Air for a screw compressor enters through this valve body, turns a right angle and drops into the rotor housing.

- Datum: the middle of the housing's 44 mm mouth, z up. The pad round it has four M6 threads at x = ±38, y = ±15 mm.
- The valve's axis lies along y at z = 48 mm.
- Air filter: a 42 mm rubber neck, 20 mm long, its mouth at y = -38.
- Inlet disc: seats at y = -28 with a rubber ring of 26 to 38 mm, and lifts 10 mm. Its rim is 39 mm. A 28 mm nose in front of the ring reaches 2 mm into the mouth.
- Unloader cylinder: a 49.9 mm spigot from y = 36 to 13, with an O-ring at y = 28, and a 65 mm square flange with four M6 screws on a 52 mm square.
- Flow 700 l/min. After a stop, up to 14 bar behind the shut disc.
- Dusty room, 5 to 40 °C; oil mist inside.
- Yearly need: 800.

The air's right-angle turn makes this a casting: a tee-shaped sand core leaves the whole passage, and 800 a year repay the pattern. A356 aluminium casts well and is easily milled.

Valve room, seat, mouth and flange are then cut in one set-up, so that the disc lands square on its seat. The room is 50 mm wide. The mouth is 32 mm, which leaves the rubber ring 3 mm of seat all round. Air passes it at 0.0117 m³/s / 804 mm² = 14.5 m/s.

The core leaves the mouth at 27 mm, and it is bored to 32 mm from the valve room. If it stayed as cast at 32 mm, a core that shifts by 2 mm would leave only 1 mm of seat on one side, and use up the (32 - 28)/2 = 2 mm round the disc's nose, which could then catch and hold the valve open. The stock of (32 - 27)/2 = 2.5 mm all round is enough for the bore to clean up after such a shift.

The way down is 40 mm wide, so a core that shifts by up to 2 mm still stays inside the housing's 44 mm mouth. An O-ring groove in the foot surrounds both.

The barrel's wall is 5 mm. At 14 bar its hoop stress, away from the openings, is only 1.4 · 25/5 = 7 MPa. A 42 mm spigot, 22 mm long, takes the filter's whole neck.

The part in build123d (millimetres):

```python
"""Inlet body."""

from build123d import *

X, Y, Z = Vector(1, 0, 0), Vector(0, 1, 0), Vector(0, 0, 1)


def on(point, z_dir=Z, x_dir=None):
    """The place at a point whose z axis runs along z_dir."""
    z_dir = Vector(z_dir).normalized()
    x_dir = x_dir if x_dir is not None else Y if abs(z_dir.X) > 0.5 else X
    return Plane(Vector(point), x_dir, z_dir).location


class Thread:
    """Major diameter, pitch, length of a stud end, depth of a port."""

    def __init__(self, d, pitch, stud, port):
        self.d, self.pitch, self.stud, self.port = d, pitch, stud, port

M6 = Thread(6, 1, 8, 12)
M8 = Thread(8, 1.25, 12, 12)
THROUGH = {M6: 6.6, M8: 9}  # clearance holes
GROOVE_W = 2.8
GROOVE_H = 1.6
DRAFT, CAST_R, STOCK = 1.5, 3, 2.5  # sand castings: draft, fillets and machining stock
INLET_PAD = (92, 64)
INLET_BOLTS = (76, 30)
INLET_D = 44
VALVE_H = 48
VALVE_HALF = 36
VALVE_SEAT = -28
VALVE_BOLTS = 52
VALVE_FOOT_T = 9
VALVE_ROOM = 50
VALVE_MOUTH = 32
SPIGOT_D = 42
SPIGOT_L = 22
NECK_R = 25
VALVE_FLANGE = 68
INLET_SEAL = 48


def block(x0, x1, y0, y1, z0, z1, mode=Mode.ADD):
    add(Solid.make_box(x1 - x0, y1 - y0, z1 - z0, Plane((x0, y0, z0))), mode=mode)


def boss(d, points, way, length, mode=Mode.ADD):
    add([Solid.make_cylinder(d / 2, length, Plane(on(p, way))) for p in points], mode=mode)


def bore(d, points, way, depth):
    """Through holes, or blind ones with a flat floor."""
    boss(d, points, way, depth, Mode.SUBTRACT)


def Cut(kind, d, points, way, depth, pitch=0):
    """What one tool leaves."""
    return kind, d, points, way, depth, pitch


def drilled(d, points, way, depth):
    return [Cut("drill", d, points, way, depth)]


def sunk(d, points, way, depth):
    return [Cut("flat", d, points, way, depth)]


def lead_in(d, points, way, width):
    return [Cut("chamfer", d, points, way, width)]


def fitted(d, points, way, depth, lead=0.5):
    """Bored; or reamed, if it is small."""
    return [*drilled(round(d - 0.2, 1), points, way, depth + 1) * (d <= 13), Cut("fit", d, points, way, depth), *lead_in(d, points, way, lead) * bool(lead)]


def core_size(thread):
    return round(thread.d - thread.pitch, 1) if thread.d < 14 else round(2 * (thread.d - thread.pitch)) / 2


def threaded(thread, points, way, depth, deeper=None):
    """A thread, drilled three pitches deeper."""
    core = (drilled if thread.d < 26.5 else sunk)(core_size(thread), points, way, depth + (deeper or round(3 * thread.pitch)))
    return [*core, Cut("tap", thread.d, points, way, depth, thread.pitch)]


def machine(holes):
    for kind, d, points, way, depth, _ in holes:
        tip = {"drill": [(d / 2, depth), (0, depth + 0.3 * d)], "chamfer": [(d / 2, depth), (0, depth)]}.get(kind)
        if tip:
            mouth = d / 2 + depth * (kind == "chamfer")
            hole = Solid.revolve(Face(Wire.make_polygon([(r, 0, z) for r, z in [(0, 0), (mouth, 0), *tip]])), 360, Axis.Z)
            add([on(p, way) * hole for p in points], mode=Mode.SUBTRACT)
        else:
            bore(d, points, way, depth)


def turned(profile, mode=Mode.ADD):
    """A closed profile of (radius, z), turned about z."""
    revolve(Face(Wire.make_polygon([(r, 0, z) for r, z in profile])), Axis.Z, mode=mode)


def groove(inside, outside, z0, z1):
    turned([(inside / 2, z0), (outside / 2, z0), (outside / 2, z1), (inside / 2, z1)], Mode.SUBTRACT)


def corners(size, z=0):
    return [(sx * size[0] / 2, sy * size[1] / 2, z) for sx in (-1, 1) for sy in (-1, 1)]


def blend(p, piece):
    """Adds a boss, pad or wall to a casting, with a fillet where they meet."""
    before = p.part
    add(piece)
    fillet([edge for edge in new_edges(before, piece, combined=p.part) if edge.is_interior], CAST_R)


def face_off(point, way):
    split(bisect_by=Plane(point, z_dir=way), keep=Keep.BOTTOM)


def drafted(outline, x0, x1, taper=DRAFT):
    """A casting's body that narrows from x0 to x1."""
    body = Solid.extrude(Plane.YZ.offset(x0) * outline, X * (x1 - x0))
    return body.draft(body.faces().filter_by(Axis.X, reverse=True), Plane((x0, 0, 0), z_dir=X * (x1 - x0)), taper)


def inlet_body_casting():
    """Parted at x = 0; solid, with its stock. Origin in the middle of its foot."""
    end, shoulder, back, foot = -VALVE_HALF - SPIGOT_L - STOCK, -VALVE_HALF - STOCK, VALVE_HALF - 10, VALVE_FOOT_T + 2.5
    spigot, barrel, top = VALVE_H + SPIGOT_D / 2 + STOCK, VALVE_H + VALVE_ROOM / 2 + 5, VALVE_H + VALVE_FLANGE / 2
    long, wide, flange = INLET_PAD[0] / 2, INLET_PAD[1] / 2 - 1, VALVE_FLANGE / 2
    with BuildPart(mode=Mode.PRIVATE) as body:
        with BuildSketch(Plane.YZ) as half:
            Polygon((end, VALVE_H), (end + 1, spigot), (shoulder - 1, spigot), (shoulder, barrel), (back + 5, barrel), (back + 5, VALVE_H), align=None)
            fillet(half.vertices().sort_by_distance((shoulder, spigot, 0))[0], CAST_R)
        revolve(axis=Axis((0, 0, VALVE_H), Y))
        with BuildSketch(Plane.XY.offset(5), mode=Mode.PRIVATE) as neck:
            Circle(NECK_R)
            Rectangle(2 * NECK_R, back + 5, align=(Align.CENTER, Align.MIN))
        blend(body, extrude(neck.sketch, VALVE_H - 5, mode=Mode.PRIVATE))
    with BuildPart() as p:
        with BuildSketch(mode=Mode.PRIVATE) as angle:
            Polygon((-wide, -STOCK - 1), (VALVE_HALF + STOCK + 1, -STOCK - 1), (VALVE_HALF + STOCK + 1, top + 1), (back - 1, top + 1), (back - 1, foot), (-wide, foot), align=None)
            fillet(angle.vertices().sort_by_distance((back, foot, 0))[0], 5)
        add([drafted(angle.face(), 0, side * long) for side in (-1, 1)])
        with BuildSketch(Plane.XZ) as front:
            Polygon((0, -10), (long, -10), (long, foot + 6), (flange, foot + 18), (flange, top + 5), (0, top + 5), align=None)
            mirror(about=Plane.YZ)
            fillet(front.vertices().filter_by(lambda v: 0 < v.Y < top), 6)
        extrude(amount=2 * VALVE_HALF, both=True, mode=Mode.INTERSECT)
        fillet([p.edges().sort_by_distance(corner)[0] for side in (-1, 1) for corner in ((side * flange, back + 5, top + 5), (side * long, -wide - 5, 5))], 6)
        blend(p, body.part)
    return p.part


def inlet_passage():
    """Left by the core: the mouth and the valve's room, both with their stock, and the way down to the rotors."""
    with BuildPart() as p:
        boss(VALVE_ROOM - 2 * STOCK, [(0, VALVE_SEAT + STOCK, VALVE_H)], Y, VALVE_HALF - VALVE_SEAT + 10)
        fillet(p.edges().sort_by(Axis.Y)[0], CAST_R)
        boss(VALVE_MOUTH - 2 * STOCK, [(0, -VALVE_HALF - SPIGOT_L - 10, VALVE_H)], Y, 60)
        boss(INLET_D - 4, [(0, 0, -10)], Z, VALVE_H + 10)
    return p.part


INLET_BODY_HOLES = [
    *drilled(THROUGH[M6], corners(INLET_BOLTS), Z, VALVE_FOOT_T + 4),
    *sunk(11.5, corners(INLET_BOLTS, VALVE_FOOT_T + 3), -Z, 3),
    *fitted(VALVE_ROOM, [(0, VALVE_HALF, VALVE_H)], -Y, VALVE_HALF - VALVE_SEAT, 1),
    *threaded(M6, [(x, VALVE_HALF, VALVE_H + z) for x, z, _ in corners((VALVE_BOLTS, VALVE_BOLTS))], -Y, 14, 2),
]

with BuildPart() as p:
    add(inlet_body_casting())
    add(inlet_passage(), mode=Mode.SUBTRACT)
    face_off((0, 0, 0), -Z)
    face_off((0, VALVE_HALF, 0), Y)
    block(-40, 40, -VALVE_HALF - SPIGOT_L - 10, -VALVE_HALF, VALVE_H - 32, VALVE_H + 32, Mode.SUBTRACT)
    boss(SPIGOT_D, [(0, -VALVE_HALF, VALVE_H)], -Y, SPIGOT_L)  # for the air filter's neck
    bore(VALVE_MOUTH, [(0, 0, VALVE_H)], -Y, VALVE_HALF + SPIGOT_L)  # from the valve's room, in one set-up with the seat
    groove(INLET_SEAL, INLET_SEAL + 2 * GROOVE_W, 0, GROOVE_H)
    machine(INLET_BODY_HOLES)

result = p.part
```
